The rear end of a robot's balancing cylinder swings through about 22° on this pin, which stands out from an iron casting. The cylinder pulls with up to 71 kN, square to the pin.

Datum: the boss's outer face, outward positive.
- The casting has an 80 H7 bore from 0 to -125. Behind it a 44 mm passage runs on for 185 mm to the open back of the boss.
- A spherical plain bearing, 60 mm bore and 44 mm wide, sits from +98 to +142.
- The cylinder's eye is 50 mm thick and centred at +120. On the boss's side its opening is 84 mm.
- A cap, 72 mm across and 10 mm thick with a hole for an M16 screw, clamps the bearing's inner ring at +142.

The pin must not turn or creep in the casting. It lives outside the covers, in dust and washing water. We build 500 a year.

The load hangs 120 mm outside the boss: 71 kN x 120 mm = 8.5 kN·m, or about 170 MPa at the bore's mouth in an 80 mm pin. That calls for 42CrMo4, turned, hardened and tempered to 34 HRC, ground on its seats and blackened. Blackening alone won't keep rust off in washing water. Once the pin is in the casting, warm again and dry, its bare length from 0 to +98 is therefore degreased and painted too, before the bearing goes on; the shoulder's face and the journal stay free of paint.

The seat is ground 0.09 mm over the bore. The pin is chilled, slipped in and held by shrinkage. An M16 thread in its inner end takes a draw screw through the passage, to pull it fully home.

Outside the boss the pin stays 80 mm thick up to +90. A 72 mm shoulder then carries on to +98 and meets the bearing's ring. It reaches into the eye's 84 mm opening, so the eye can swing without touching.

The journal is just under 60 mm, so the bearing slides on. It ends 0.2 mm short of the ring's face. The cap therefore clamps the ring and not the pin, by a second M16 thread.

The part in build123d (millimetres):

```python
"""Pivot pin. z points outward along its axis; the boss's outer face, the brief's datum, lies at z = 200."""

from collections import namedtuple
from types import SimpleNamespace as Sizes
from build123d import *

Holes = namedtuple("Holes", "face points d depth kind seat pitch", defaults=("clear", None, None))
Round = namedtuple("Round", "outside inside grooves", defaults=((), ()))


def steps(start, *lengths):
    """A stepped outline from z = start; each step is (diameter, z of its end)."""
    ends = [start, *(z for _, z in lengths)]
    return [(d, z) for k, (d, _) in enumerate(lengths) for z in ends[k:k + 2]]


def facing(way, x=0, y=0, z=0):
    """The plane through a point that looks along an axis."""
    out = tuple((1 if way[0] == "+" else -1) * (way[1] == a) for a in "XYZ")
    return Plane((x, y, z), x_dir=(0, 1, 0) if way[1] == "X" else (1, 0, 0), z_dir=out)


ONE = [(0, 0)]
STOCK = 3
LEAD_IN = 0.5
DRILL_POINT = 0.3  # of its diameter, at 118 degrees
SLIP = 0.04
SHRINK_FIT = 0.09
PITCH = {3: 0.5, 4: 0.7, 5: 0.8, 6: 1, 8: 1.25, 10: 1.5, 12: 1.75, 16: 2, 20: 2.5}
SMALL_KEY = Sizes(w=6, h=6, length=16, sunk=3.5)  # DIN 6885 A
PIVOT = Sizes(x=478, z=885, root=370, rows=((-110 - STOCK, 55), (0, 71), (200 + STOCK, 66)), near=-110, far=200, core=44, seat=80, deep=125, pad=(-108, -14, 6))
CRANK_FACE, BALANCER_Y = 290, 320
EYE_BEARING = (60, 90, 44)
DUCT_DEPTH = 170
RING_Y = BALANCER_Y - EYE_BEARING[2] / 2
CAP_Y = RING_Y + EYE_BEARING[2]
PIN_END = CAP_Y - 0.2  # the cap clamps the bearing's inner ring
# Blackened all over; once in the casting, painted from the boss's face to RING_Y, but not on the shoulder's face or the journal
PIVOT_PIN = Round(steps(PIVOT.far - PIVOT.deep, (PIVOT.seat + SHRINK_FIT, CRANK_FACE), (72, RING_Y), (60 - SLIP / 2, PIN_END)))
PIVOT_PIN_HOLES = [Holes(facing(way, z=z), ONE, 16, 30, "tap") for way, z in (("+Z", PIN_END), ("-Z", PIVOT_PIN.outside[0][1]))]


def spin(points, on=Plane.XY, mode=Mode.ADD):
    """Revolves an outline of (radius, height) about the normal of a plane."""
    with BuildSketch(Plane(on.origin, x_dir=on.x_dir, z_dir=-on.y_dir)) as outline:
        Polygon(*points, align=None)
    revolve(outline.sketch, Axis(on.origin, on.z_dir), mode=mode)


def disc(d, z0, z1, on=Plane.XY, mode=Mode.ADD, bore=0):
    spin([(bore / 2, z0), (d / 2, z0), (d / 2, z1), (bore / 2, z1)], on, mode)


def chamfered(shape):
    """The closed outline of a turned piece as (radius, z), with a lead-in at each square outer corner."""
    inside = shape.inside or [(0, shape.outside[0][1]), (0, shape.outside[-1][1])]
    points = [Vector(d / 2, z) for d, z in (*shape.outside, *inside[::-1])]
    outline = []
    for a, p, b in zip(points[-1:] + points, points, points[1:] + points[:1]):
        u, v = (p - a).normalized(), (b - p).normalized()
        square = p.X > 0 and u.cross(v).Z > 0.99 and min((p - a).length, (b - p).length) > 2 * LEAD_IN
        outline += [p - u * LEAD_IN, p + v * LEAD_IN] if square else [p]
    return [(p.X, p.Y) for p in outline]


def listed(holes):
    return list(vars(holes).values()) if isinstance(holes, Sizes) else list(holes)


def pilot(h):
    """Diameter and depth of the drilled hole under a thread or reamed seat."""
    if h.kind in ("clear", "blind"):
        return h.d, h.depth
    if h.kind.startswith("ream"):
        return round(h.d) - 0.25, h.depth + 3 * (h.kind == "ream")
    pitch = h.pitch or PITCH[h.d]
    return h.d - pitch, {"tap": h.depth + 3 * pitch, "tap through": h.depth, "duct": DUCT_DEPTH}[h.kind]


def drill(holes):
    """Cuts sets of holes; threads are plain, at their major diameter."""
    cutters = []
    for h in listed(holes):
        (core, deep), (wide, sunk) = pilot(h), h.seat or (h.d, 0)
        outline = steps(1 + 2 * (h.kind == "blind"), *[(wide, -sunk)] * bool(sunk), *[(h.d, -h.depth)] * bool(h.depth), *[(core, -deep)] * (deep > h.depth))
        tip = max(deep, sunk) + DRILL_POINT * core * (h.kind in ("blind", "ream home"))
        wire = Wire.make_polygon([(d / 2, 0, z) for d, z in [(0, outline[0][1]), *outline, (0, -tip)]])
        cutter = Solid.revolve(Face(wire), 360, Axis.Z)
        cutters += [cutter.moved(h.face.location * Pos(x, y)) for x, y in h.points]
    if cutters:
        add(cutters, mode=Mode.SUBTRACT)


def keyseat(d, z, key=SMALL_KEY):
    with BuildSketch(Plane((round(d) / 2 - key.sunk, 0, z), x_dir=(0, 0, 1), z_dir=(1, 0, 0))) as slot:
        SlotOverall(key.length, key.w)
    extrude(slot.sketch, key.h, mode=Mode.SUBTRACT)


shape = PIVOT_PIN
holes = PIVOT_PIN_HOLES
keys = ()

with BuildPart() as piece:
    spin(chamfered(shape))
    for d, z0, z1 in shape.grooves:
        disc(d + 20, z0, z1, mode=Mode.SUBTRACT, bore=d)
    drill(holes)
    for key in keys:
        keyseat(*key)

result = piece.part
```
